Please design the clamp body that hangs a gripper arm beside a horizontal bar. Datum: the middle of the bar's upper face, x sideways, z up.

- Bar: dovetail with edges at x = ±11, z = 0, rounded to 0.5 mm, 4 mm high, 45 degree flanks. This part takes the edge at +11.
- Loose jaw: takes the edge at -11. Its 7.5 mm tongue lies on the bar and ends at x = -5. Its upper vee needs a matching, inverted dovetail edge on this part, at x = -11, z = 7.5.
- Jaw screws: two M4 at y = ±6, z = 3.75, pulling toward -x with 1.5 kN each. Their points reach x = 4.5.
- Arm: upright shaft, 13.96 mm in diameter and 40 mm long, at x = 30. It must slide 20 mm while fully gripped, turn when loosened, and then hold 4.6 Nm of bending and 2.2 Nm of turning.

Setters will loosen and tighten it often, in warm, misty air. 1,500 a year.

The outline is one profile across a 20 mm width, so it is milled from bar. The hook at x = 11 carries a wedging force on a thin lip, hence 7075, and its root has a 0.4 mm radius. The stock is ordered as T7351, because 7075-T6 under a steady load can crack by stress corrosion in misty air. The edge that enters the jaw's upper vee is cut back 1 mm to clear a similar root.

The body is 15 mm high. That leaves 25 mm of the arm's 40 for sliding. The bore is 14 mm, with a 1.2 mm slit from it to the nose and one M5 screw across, 11 mm from the arm's axis. At 5 Nm the screw pulls about 5 kN, and the bore then holds at least 2 × 5 kN × 0.12 × 7 mm = 8.4 Nm in turning.

The screw's square nut, 8 mm wide, sits in a recess 9 mm wide and 1 mm deep, so one key is enough. The heel stops at x = -4, 1 mm short of the jaw's tongue, so the jaw can always draw up. The M4 screws engage by 8.5 mm.

CAD program (FreeCAD, mm):

```python
"""Cross clamp. The origin lies on the jaw screws' axis, 3.75 mm above the middle of the bar's upper face."""

import FreeCAD as App
import Part
from FreeCAD import Vector

EDGE = 0.3  # broken edges and lead-ins
PITCH = {3: 0.5, 4: 0.7, 5: 0.8}
CLEAR = {3: 3.4, 4: 4.5, 5: 5.5}
RAIL_W = 22
CLAMP_W, CLAMP_H = 20, 15
CLAMP_SEAT = 3.75  # from the screws' axis to each dovetail seat
ARM_X = 30  # from the bar's axis to the arm's
CLAMP_NOSE, NOSE_BEVEL = 47, 2
CLAMP_HEEL, HEEL_R = -4, 0.5  # the face that the jaw's screws enter
CLAMP_BEVEL = 0.4
PINCH_X, SLIT = 41, 1.2
RECESS_X, RECESS_W, RECESS_DEPTH, RECESS_R = 33, 9, 1, 1.5  # keeps the square nut from turning
SCREW_PITCH = 12  # the two M4 screws of the jaw
CLAMP_THREAD = 10
ROOT_R, TAIL_CUT, CLAMP_LAND = 0.4, 1, 0.7  # every vee has a round root, and the tail that enters it is cut back to clear this
ARM_D = 14


def rounded_prism(corners, width):
    """A prism along y, centred on the xz plane, from corners x, z, some with a radius."""
    points = [Vector(corner[0], -width / 2, corner[1]) for corner in corners]
    prism = Part.Face(Part.makePolygon(points + points[:1])).extrude(Vector(0, width, 0))
    for x, z, radius in [corner for corner in corners if len(corner) > 2]:
        edges = [e for e in prism.Edges if e.CenterOfMass.distanceToPoint(Vector(x, 0, z)) < 1e-5]
        prism = prism.makeFillet(radius, edges)
    return prism


tip, top = RAIL_W / 2, CLAMP_H / 2
flank = top - CLAMP_SEAT
nose = [(CLAMP_NOSE - NOSE_BEVEL, -top), (CLAMP_NOSE, NOSE_BEVEL - top), (CLAMP_NOSE, top - NOSE_BEVEL), (CLAMP_NOSE - NOSE_BEVEL, top)]
tail = [(flank - tip, top), (TAIL_CUT - tip, CLAMP_SEAT + TAIL_CUT), (TAIL_CUT - tip, CLAMP_SEAT), (CLAMP_HEEL, CLAMP_SEAT, HEEL_R), (CLAMP_HEEL, -CLAMP_SEAT)]
hook = [(tip, -CLAMP_SEAT, ROOT_R), (tip - flank + CLAMP_LAND, CLAMP_LAND - top), (tip - flank + CLAMP_LAND, -top)]

clamp = rounded_prism(nose + tail + hook, CLAMP_W)
long_edges = [
    e for e in clamp.Edges
    if abs(abs(e.CenterOfMass.y) - CLAMP_W / 2) < 1e-5 and abs(abs(e.CenterOfMass.z) - top) < 1e-5
]
clamp = clamp.makeChamfer(CLAMP_BEVEL, long_edges)

clamp = clamp.cut(Part.makeCylinder(ARM_D / 2, CLAMP_H, Vector(ARM_X, 0, -top)))
arm_edges = [e for e in clamp.Edges if isinstance(e.Curve, Part.Circle) and abs(e.Curve.Radius - ARM_D / 2) < 1e-5]
clamp = clamp.makeChamfer(EDGE, arm_edges)

for y in (-CLAMP_W / 2, CLAMP_W / 2):
    recess = Part.makeBox(
        2 * (CLAMP_NOSE - RECESS_X), 2 * RECESS_DEPTH, RECESS_W,
        Vector(RECESS_X, y - RECESS_DEPTH, -RECESS_W / 2),
    )
    recess = recess.makeFillet(RECESS_R, [e for e in recess.Edges if abs(e.CenterOfMass.y - y) < 1e-5])
    clamp = clamp.cut(recess)

clamp = clamp.cut(Part.makeCylinder(CLEAR[5] / 2, CLAMP_W, Vector(PINCH_X, -CLAMP_W / 2, 0), Vector(0, 1, 0)))
clamp = clamp.cut(Part.makeBox(2 * (CLAMP_NOSE - ARM_X), SLIT, CLAMP_H, Vector(ARM_X, -SLIT / 2, -top)))

for y in (-SCREW_PITCH / 2, SCREW_PITCH / 2):
    start = Vector(CLAMP_HEEL, y, 0)
    clamp = clamp.cut(Part.makeCylinder(2, CLAMP_THREAD, start, Vector(1, 0, 0)))
    clamp = clamp.cut(Part.makeCylinder((4 - PITCH[4]) / 2, CLAMP_THREAD + 3 * PITCH[4], start, Vector(1, 0, 0)))

result = clamp
Part.show(result)
```
